A rod bends the knee of a walking robot. This pin fixes the rod's spherical end to one side of a crank arm; nothing supports its far end.

Distances run from the arm's outer face:

- Crank arm: 8 mm bore from 0 to 11 mm, with its outer mouth chamfered to 9.2 mm.
- Rod end: ball with an 8 mm H7 bore, 12 mm wide, from 11 to 23 mm. The ball must be clamped to the arm, so that all swivelling happens inside the rod end.
- Load: 3.5 kN across the pin at the ball's centre, 17 mm from the datum, reversing with the gait.
- The rod must come off with hand tools, for repair on site.
- Wet and gritty surroundings.
- Quantity: 60 a year.

The load acts 6 mm beyond the arm, so the pin bends: 3.5 kN × 6 mm = 21 N m. Its weakest section, beside the arm, is 7.97 mm across with a 4 mm threaded hole in it, and sees about 450 MPa. Soft stainless steel would yield. I turn the pin from 420, harden it to 48 HRC, and grind the shank.

A 12 mm head, 2 mm thick, bears on the arm. The 0.5 mm radius under it lowers the stress there and fits inside the bore's chamfer.

The shank is 22.7 mm long, 0.3 mm less than arm and ball together. An M4 screw with a washer in its end therefore pulls the ball against the arm, not against the pin. The shank slides in with 0.03 mm of play, so the rod can be taken off by removing one screw.

The part in build123d (millimetres):

```python
"""Crank pin. The arm's outer face lies at z = 0, and the shank runs from it toward -z."""

from build123d import *

EDGE = 0.5  # chamfer on the head's rim
SLIP = 0.03
ARM_Z = 17
PIN_HEAD_T = 2
LEVER_HEAD_D = 12
PIN_ROOT = 0.5
ROD_END_D = 8  # bore in the ball (H7)
ROD_END_B = 12  # ball width
FLIP = Rot(0, 180, 0)


def section(*corners, zero=0):
    """Half section of a piece that is round about Z. A corner is (diameter, z) or (diameter, z, chamfer)."""
    spots, points = [Vector(c[0] / 2, 0, c[1] - zero) for c in corners], []
    for k, (spot, corner) in enumerate(zip(spots, corners)):
        beside = (spots[k - 1], spots[(k + 1) % len(spots)])
        points += [spot + (other - spot).normalized() * corner[2] for other in beside] if len(corner) > 2 else [spot]
    return Face(Wire.make_polygon(points))


CRANK_GRIP = ARM_Z + ROD_END_B / 2
diameter = ROD_END_D
grip = CRANK_GRIP
head = LEVER_HEAD_D
thread = 4
root = PIN_ROOT

with BuildPart() as pin:
    revolve(section((0, PIN_HEAD_T), (head, PIN_HEAD_T, EDGE), (head, 0), (diameter - SLIP, 0),
                    (diameter - SLIP, 0.3 - grip, 0.4), (0, 0.3 - grip)), Axis.Z)
    if root:
        fillet(pin.edges().filter_by(GeomType.CIRCLE).filter_by_position(Axis.Z, -0.1, 0.1).sort_by(SortBy.RADIUS)[0], root)
    with Locations(Pos(0, 0, 0.3 - grip) * FLIP):
        Hole(thread / 2, 3 * thread)

result = pin.part
```
